A solenoid raps the frame of a dust filter to shake it clean, but it sits too far away to reach. We need the striker that bridges the distance.

Measured from the solenoid's mounting face, its plunger ends in a shoulder at 4 with an M4 pin 8 long beyond it. The filter's frame is at 174. At rest there should be 6 mm of free travel before the blow, because the solenoid has 10 of stroke and 12 N. At assembly the striker goes in through a 12 mm hole in a sheet at the mounting face. It hangs on the plunger alone, so the plunger's bearings carry its weight. It works in dusty air, a few strokes at a time. One per machine, 200 a year.

The length follows from the gap: 174 − 6 − 4 = 164 mm. The solenoid then strikes with 4 mm of its stroke to spare.

The rest is about weight, since the rod hangs from a small pin. In 6061 aluminium, 8 mm across, it weighs about 22 g. Steel would weigh 64 g, load the plunger's bearings three times as much and slow the blow. The diameter leaves a 2 mm wall round the M4 thread, and 2 mm all round to pass the sheet's hole at assembly.

It is plain bar, cut to length and turned, with 0.5 chamfers at both ends. One end is tapped 10 deep for the 8 mm pin, so the rod seats on the plunger's shoulder before the pin bottoms. Thread locker goes on the pin, or the blows would work the rod loose. The other end is flat and strikes the frame with its whole face. Bare aluminium is fine in dry dust.

CAD program (OpenSCAD, mm):

```openscad
// Shaker rod. With the blower off it raps the filter's frame, and the dust falls out of the pleats into the hopper.
//
// z = 0 is the tapped end, 4 from the solenoid's mounting face; the rod runs from there along -z to the filter.
// PLENUM_Y is that mounting face and FILTER_Y the filter's middle, both as measured in the machine.

$fn = 96;
eps = 0.01;

FILTER = [390, 120, 35];
FILTER_Y = 294;
PLENUM_Y = 60;
SHAKER_GAP = 6;

PITCHES = [[3, 0.5], [4, 0.7], [5, 0.8], [6, 1], [8, 1.25]];

ROD_D = 8;
ROD_START = 4;
ROD_THREAD = 8;
ROD_L = FILTER_Y - FILTER[1] / 2 - SHAKER_GAP - PLENUM_Y - ROD_START;
ROD_CHAMFER = 0.5;

// Blind thread, with the drill's run-out below it.
module tapped(size, depth) {
    pitch = lookup(size, PITCHES);
    core = (size - pitch) / 2;
    floor_z = depth + 3 * pitch;
    rotate_extrude()
        polygon([
            [0, eps], [size / 2, eps], [size / 2, -depth], [core, -depth],
            [core, -floor_z], [0, -floor_z - core * tan(31)]
        ]);
}

module rod() {
    r = ROD_D / 2;
    c = ROD_CHAMFER;
    difference() {
        rotate_extrude()
            polygon([
                [0, 0], [r - c, 0], [r, -c],
                [r, c - ROD_L], [r - c, -ROD_L], [0, -ROD_L]
            ]);
        tapped(4, ROD_THREAD + 2);
    }
}

rod();
```
